- Fixed half of a drone arm's folding joint; the arm folds 90° down.
- Datum: centre of the vertical butting face, on the arm's axis.
- Inner arm: 40 mm round, 34 mm bore, ending 12 mm inboard. It has two 4.1 mm holes 41 mm inboard, 45° above level each side.
- Moving half: ears 39 mm apart, with a 1 mm friction washer to fit inside each. A level 6 mm pin crosses 8 mm inboard and 32 mm below the axis.
- Lock: an M10 screw on the moving half comes down 7.5 mm inboard. Its 60° cone ends in a 3 mm tip, 19 mm above the axis. The moving half's tongue passes 24.7 mm above the axis.
- A 34 mm cable guide, 10 mm long, is pressed in behind the face.
- Flight load: 265 N up, 475.5 mm outboard.
- Wet, dusty. 360 a year.

Thrust bends the joint by 126 N m. The faces press together near their top and the pin is pulled with about 2.4 kN, so face, pin hole and arm socket belong in one piece. It is milled from 7075.

The socket is an eight-sided sleeve, 48 mm across flats and long. Its 40.1 mm bore leaves a bond gap round the arm, and stops at a floor 12 mm thick, bored 34 mm for the guide. Two M4 cross screws back up the bond.

Below, a knuckle 37 mm wide fills the space between the friction washers. The pin bears on it with 2,400 / (6 × 37) = 11 MPa. Behind the face the lower half is left square, which backs the knuckle.

On top is a 60° seat for the lock's cone. It lies 0.2 mm further inboard than the screw, so tightening pulls the moving half against the face.

The part in CadQuery (millimetres):

```python
"""Inner hinge."""

from math import cos, radians, sin, sqrt, tan
import cadquery as cq

TUBE_D = 40
BOND = 0.1
ROOT_BORE = 34                               # runs on through the fold
SLEEVE_AF, SLEEVE_CHAMFER, SLEEVE_LENGTH = 48, 13, 48
INNER_FLOOR = 12
PIVOT_X, PIVOT_Z, PIVOT_D = -8, -32, 6
KNUCKLE_W, KNUCKLE_LENGTH, KNUCKLE_Z = 37, 22, -44
LOCK_X = -7.5
LOCK_TIP_R = 1.5
LOCK_TIP_Z = 19
LOCK_CONE, LOCK_DRAW, LOCK_PILOT_D = 60, 0.2, 4   # the cone's seat lies inboard of the screw, which draws the faces shut from 3 degrees
SLEEVE_SCREW_X = 41


def polar(r, angle):
    return r * cos(radians(angle)), r * sin(radians(angle))


def sleeve_screws(x):
    """Where the cross screws meet a hinge half's shoulders, and the way they point."""
    r = (SLEEVE_AF - SLEEVE_CHAMFER) / sqrt(2)
    return [((x, *polar(r, a)), (0, *polar(-1, a))) for a in (45, 135)]


HALF_AF = SLEEVE_AF / 2


def sleeve(side):
    """The eight-sided socket of a hinge half, which runs from x = 0 to that side."""
    return (
        cq.Workplane("YZ")
        .rect(SLEEVE_AF, SLEEVE_AF)
        .extrude(side * SLEEVE_LENGTH)
        .edges("|X")
        .chamfer(SLEEVE_CHAMFER)
    )


def sleeve_bore(side, floor):
    seat = (TUBE_D + BOND) / 2
    bore = [(0, 0), (ROOT_BORE / 2, 0), (ROOT_BORE / 2, floor), (seat, floor), (seat, SLEEVE_LENGTH - 0.5), (seat + 0.5, SLEEVE_LENGTH), (0, SLEEVE_LENGTH)]
    return cq.Workplane("XY").polyline([(side * x, r) for r, x in bore]).close().revolve(360, (0, 0, 0), (1, 0, 0))


CONE_SLOPE = tan(radians(LOCK_CONE / 2))
LOCK_SEAT_R = LOCK_TIP_R + (HALF_AF - LOCK_TIP_Z) * CONE_SLOPE + LOCK_DRAW   # at its mouth

knuckle = [(0, -HALF_AF), (0, KNUCKLE_Z), (-14, KNUCKLE_Z), (-KNUCKLE_LENGTH, PIVOT_Z), (-KNUCKLE_LENGTH, -HALF_AF)]
block = (
    cq.Workplane("XY")
    .box(KNUCKLE_LENGTH, SLEEVE_AF, HALF_AF, centered=(False, True, False))
    .translate((-KNUCKLE_LENGTH, 0, -HALF_AF))
)
part = (
    sleeve(-1)
    .union(block)
    .union(cq.Workplane("XZ").polyline(knuckle).close().extrude(KNUCKLE_W / 2, both=True))
    .cut(sleeve_bore(-1, INNER_FLOOR))
)

part = (
    part.copyWorkplane(cq.Workplane("XY", origin=(0, 0, HALF_AF)))
    .pushPoints([(LOCK_X - LOCK_DRAW, 0)])
    .cskHole(LOCK_PILOT_D, 2 * LOCK_SEAT_R, LOCK_CONE, depth=HALF_AF - ROOT_BORE / 2 + 0.5)
)

part = part.cut(
    cq.Workplane("XZ").center(PIVOT_X, PIVOT_Z).circle(PIVOT_D / 2).extrude(KNUCKLE_W / 2, both=True)
)
for at, way in sleeve_screws(-SLEEVE_SCREW_X):
    part = part.cut(cq.Workplane(cq.Plane(at, (1, 0, 0), way)).circle(4 / 2).extrude(5.5))

result = part
```
